The tilt motor of a camera head sticks out behind a flat bracket and needs a cover that keeps fingers and leads off it. Take the motor's axis and the bracket's rear face as datum. The motor is 36 mm in diameter and 108 mm long. The bracket reaches from x -38 to 30 and y -23 to 23, with 3.4 mm clearance holes at (-17.5, -17.5), (-17.5, 17.5) and (24.5, -17.5). A 4 mm motor lead arrives from the +x side at y 15.5, close behind the bracket, and must be held against pulling. A 2 mm sensor lead comes in from the -x side at y -14, 39 mm behind the bracket. The cover carries no load beyond knocks, indoors; 120 are needed each year.

The shape is a deep box with a side pocket and inner screw posts. At 120 a year I print it in PA12 powder, which needs no mould and no draft, and dye it black.

The box is 53 × 46 mm outside and 111 mm deep, with 2 mm walls. That leaves 1 mm behind the motor and at least 3 mm at its sides. Three 9 mm posts stand in the corners, where the round motor leaves space, with 2.3 mm holes for tapping screws through the bracket.

The fourth corner stays free for the motor lead. It enters through a 5 mm hole in a hollow nose that stands out 9 mm, just behind the bracket. A cable tie on the lead inside the nose cannot pass that hole, so a pull stops there. The sensor lead has its own 5 mm hole in the opposite wall.

The part in CadQuery (millimetres):

```python
"""Tilt cover. The motor's axis stands at x = 68, y = 0 and the bracket's rear face at z = -8; behind the bracket is toward -z."""

import cadquery as cq

MOTOR_FACES = (-25, -8)
COVER_X, COVER_W, COVER_END, COVER_WALL, COVER_INSET, NOSE, NOSE_Y = (45, 98), 46, -119, 2, 5.5, (9, 15, 19), 15.5

COVER_HOLES = [(x, j * (COVER_W / 2 - COVER_INSET)) for x, j in ((COVER_X[0] + COVER_INSET, -1), (COVER_X[0] + COVER_INSET, 1), (COVER_X[1] - COVER_INSET, -1))]

NOSE_Z, HOME_LEAD = 1 - NOSE[2] / 2, (-14, -47)


def head_cover(face):
    """The lead runs down the corner behind the nose."""
    back, front = COVER_X
    middle = (back + front) / 2
    outside = (
        cq.Workplane("XY", origin=(middle, 0, COVER_END))
        .box(front - back, COVER_W, face - COVER_END, centered=(True, True, False))
        .edges("|Z").fillet(5)
        .faces("<Z").edges().fillet(2.5)
    )
    nose = cq.Workplane("XY", origin=(front - 6, NOSE_Y, face - NOSE[2])).box(
        NOSE[0] + 6, NOSE[1], NOSE[2], centered=(False, True, False)
    )
    inside = (
        cq.Workplane("XY", origin=(middle, 0, COVER_END + COVER_WALL))
        .box(front - back - 2 * COVER_WALL, COVER_W - 2 * COVER_WALL, face - COVER_END - COVER_WALL, centered=(True, True, False))
        .edges("|Z").fillet(3)
    )
    nose_inside = cq.Workplane("XY", origin=(front - 6 - COVER_WALL, NOSE_Y, face - NOSE[2] + COVER_WALL)).box(
        NOSE[0] + 6, NOSE[1] - 2 * COVER_WALL, NOSE[2] - COVER_WALL, centered=(False, True, False)
    )
    posts = cq.Workplane("XY", origin=(0, 0, face)).pushPoints(COVER_HOLES).circle(4.5).extrude(-14)
    screw_holes = cq.Workplane("XY", origin=(0, 0, face)).pushPoints(COVER_HOLES).circle(2.3 / 2).extrude(-11)
    nose_hole = cq.Workplane("YZ", origin=(front + NOSE[0], NOSE_Y, face + NOSE_Z)).circle(5 / 2).extrude(-COVER_WALL)
    home_hole = cq.Workplane("YZ", origin=(back, *HOME_LEAD)).circle(5 / 2).extrude(COVER_WALL)
    return (
        outside.union(nose)
        .cut(inside)
        .cut(nose_inside)
        .union(posts)
        .cut(screw_holes)
        .cut(nose_hole)
        .cut(home_hole)
    )


result = head_cover(MOTOR_FACES[1])
```
